This lid covers the dust bin in the top of a robot vacuum cleaner; it opens 90 degrees by hand and must stay at any angle; 100,000 a year. Take the body's centre at the top surface as datum, y to the rear: the opening is a circle of radius 119.2 mm cut straight at y -48.5, with corners of 11.5 mm and, at the rear, a notch for the finger that reaches y 126.5 and is 13 mm wide there; the deck lies 5.5 mm down, and the bin's cover reaches up to 3.7 mm down. The lid turns on a 3 mm steel rod along x at y -60, 5.5 mm down, under a 2 mm panel, through two deck slots (x 68.2 to 88.6 on either side, y -67.5 to -37); at each slot a foam pad, face at y -41, reaching 5.5 mm below the deck, wants 1.3 mm of squeeze for friction, and a steel bar 3 mm high lies on the deck from y -56 to -49 as stop.

The lid must clear the bin's cover, hang on a rod outside its own opening and rub on the pads at every angle. I mould it in polycarbonate, which is tough enough for arms that get pushed against a steel stop.

The plate is 3.4 mm thick, which leaves 0.3 mm over the bin's cover. It follows the opening with a 0.5 mm gap, except at the notch, where its edge keeps to the circle and leaves 7.7 mm for the finger. Three goosenecks a side, each 4.2 mm wide, dip under the panel's edge to the rod. Their outer edge is an arc of 20.3 mm about the rod, so the pads stay squeezed by 1.3 mm as the lid turns. Each arm has a leg that meets the steel bar at 90 degrees. The bore is 3.25 mm. The back of each arm runs into the plate's underside with a radius of 1 mm: this side is pulled when the open lid is pushed against its stop, and in a sharp corner there polycarbonate would crack first. The radius begins 1.1 mm above the deck, clear of the pads, and rises away from them as the lid opens.

The plate weighs about 33,200 mm² x 3.4 mm x 1.2 g/cm³ = 135 g, which at 86 mm from the rod makes 0.11 N m for the pads to hold. Four curved feet, 2.1 mm high, set the closed lid on the deck.

The part in FreeCAD (millimetres):

```python
"""Lid. z is counted from the floor: the top surface is at 78."""

import math
import FreeCAD as App
import Part
from FreeCAD import Vector

DRAFT = 0.6  # degrees, on the arms' sides and the finger's edge
TOP = 78
DECK = 72.5


def toward(start, length, angle):
    return start[0] + length * math.cos(math.radians(angle)), start[1] + length * math.sin(math.radians(angle))


LID_R = 118.7
LID_FRONT = -48
LID_CORNER = 11
LID_T = 3.4
LID_FEET, LID_FOOT_SPAN = (8, 58, 122, 172), 22
NOTCH_W = 6.5
HINGE_Y, HINGE_Z, HINGE_ARMS, HINGE_T, HINGE_R, HINGE_EYE, HINGE_LEG = -60, DECK, (68.6, 76.3, 84), 4.2, (13.3, 20.3), 3.2, 7
ROD_D = 3
ROD_PLAY = 0.25
STOP_Y = HINGE_Y + 7.5
STOP_W = 7
ARM_ROOT, SUNK = 1, 0.02  # the fillet where an arm's back meets the plate, and how far inside the plate its toe runs out


def outline(points):
    """A closed outline of lines and [through, to] arcs."""
    edges = []
    last = points[0]
    for p in [*points[1:], points[0]]:
        if isinstance(p, list):
            edges.append(Part.Arc(Vector(*last, 0), Vector(*p[0], 0), Vector(*p[1], 0)).toShape())
            last = p[1]
        else:
            edges.append(Part.LineSegment(Vector(*last, 0), Vector(*p, 0)).toShape())
            last = p
    return Part.Wire(edges)


def rect(x0, x1, y0, y1, r=0.0, grow=0.0):
    x0, x1 = min(x0, x1) - grow, max(x0, x1) + grow
    y0, y1 = y0 - grow, y1 + grow
    if not r:
        return outline([(x0, y0), (x1, y0), (x1, y1), (x0, y1)])
    r += grow
    points = []
    for x, y, a in ((x0 + r, y0 + r, 225), (x1 - r, y0 + r, 315), (x1 - r, y1 - r, 45), (x0 + r, y1 - r, 135)):
        points += [toward((x, y), r, a - 45), [toward((x, y), r, a), toward((x, y), r, a + 45)]]
    return outline(points)


def draw(plan, z0, z1, draft=DRAFT):
    """Lofts plan(grow) from z0 to z1, narrowing by the draft."""
    inset = abs(z1 - z0) * math.tan(math.radians(draft))
    return Part.makeLoft([plan(0).translated(Vector(0, 0, z0)), plan(-inset).translated(Vector(0, 0, z1))], True, True)


def lid_plan(grow):
    r, front, corner = LID_R + grow, LID_FRONT - grow, LID_CORNER + grow
    y = front + corner
    x = math.sqrt((r - corner) ** 2 - y ** 2)
    a = math.degrees(math.atan2(y, x))  # where the corner runs into the circle
    middle = (a - 90) / 2
    return outline([(x, front), [toward((x, y), corner, middle), toward((0, 0), r, a)],
                    [(0, r), toward((0, 0), r, 180 - a)],
                    [toward((-x, y), corner, 180 - middle), (-x, front)]])


def foot_plan(angle, grow):
    inner, outer = LID_R - 2.8 - grow, LID_R - 1.1 + grow
    half_in, half_out = (LID_FOOT_SPAN / 2 + math.degrees(math.asin(grow / r)) for r in (inner, outer))
    at = lambda r, a: toward((0, 0), r, angle + a)
    return outline([at(inner, -half_in), [at(inner, 0), at(inner, half_in)],
                    at(outer, half_out), [at(outer, 0), at(outer, -half_out)]])


HINGE = App.Placement(Vector(0, HINGE_Y, HINGE_Z), App.Rotation(Vector(1, 1, 1), 120))  # x to y, y to z, z to x


def gooseneck():
    """The lid's arm, in y and z about the hinge. Its leg meets the far edge of the steel stop when the lid is open."""
    (inner, outer), under = HINGE_R, TOP - LID_T - HINGE_Z + 1
    on_circle = lambda r, x=None, y=None: (x, -math.sqrt(r * r - x * x)) if y is None else (math.sqrt(r * r - y * y), y)
    root = on_circle(outer + ARM_ROOT, y=under - 1 + SUNK - ARM_ROOT)  # centre of the fillet under the plate
    bend = on_circle(inner - 1.5, 1.5)  # centre of the fillet between the leg and the inner arc
    profile = outline([(0.1 - HINGE_EYE, 0), (-HINGE_LEG - 0.1, -10), on_circle(outer, 0.1 - HINGE_LEG),
                       [toward((0, 0), outer, -45), tuple(q * outer / (outer + ARM_ROOT) for q in root)],
                       [toward(root, ARM_ROOT, 135), toward(root, ARM_ROOT, 90)], (root[0], under), on_circle(inner, y=under),
                       [toward((0, 0), inner, -30), tuple(q * inner / (inner - 1.5) for q in bend)],
                       [toward(bend, 1.5, -135), (0, bend[1])],
                       (0, HINGE_Y - STOP_Y - STOP_W / 2 + 1.2), (-0.8, 0)])
    length = 2 * LID_R
    neck = Part.Face(profile).extrude(Vector(0, 0, length))
    eye = Part.makeCylinder(HINGE_EYE, length).rotated(Vector(0, 0, 0), Vector(0, 0, 1), 225)  # the seam lies inside the leg
    rod = Part.makeCylinder((ROD_D + ROD_PLAY) / 2, length)
    neck = neck.fuse(eye).cut(rod).removeSplitter()
    return neck.translated(Vector(0, 0, -LID_R)).transformed(HINGE.toMatrix())


def make_lid():
    under = TOP - LID_T
    neck = gooseneck()
    arms = [neck.common(draw(lambda grow: rect(s * x, s * (x + HINGE_T), -90, -30, grow=grow), TOP, 50))
            for x in HINGE_ARMS for s in (1, -1)]
    plate = draw(lid_plan, TOP, under, draft=16)
    notch = draw(lambda grow: rect(-NOTCH_W + 1, NOTCH_W - 1, LID_R - 3, LID_R + 0.1, 0.5, grow), TOP, under)  # for the finger
    feet = [draw(lambda grow: foot_plan(a, grow), under, DECK, draft=1) for a in LID_FEET]
    return plate.multiFuse([notch, *arms, *feet]).removeSplitter()


result = make_lid()
Part.show(result)
```
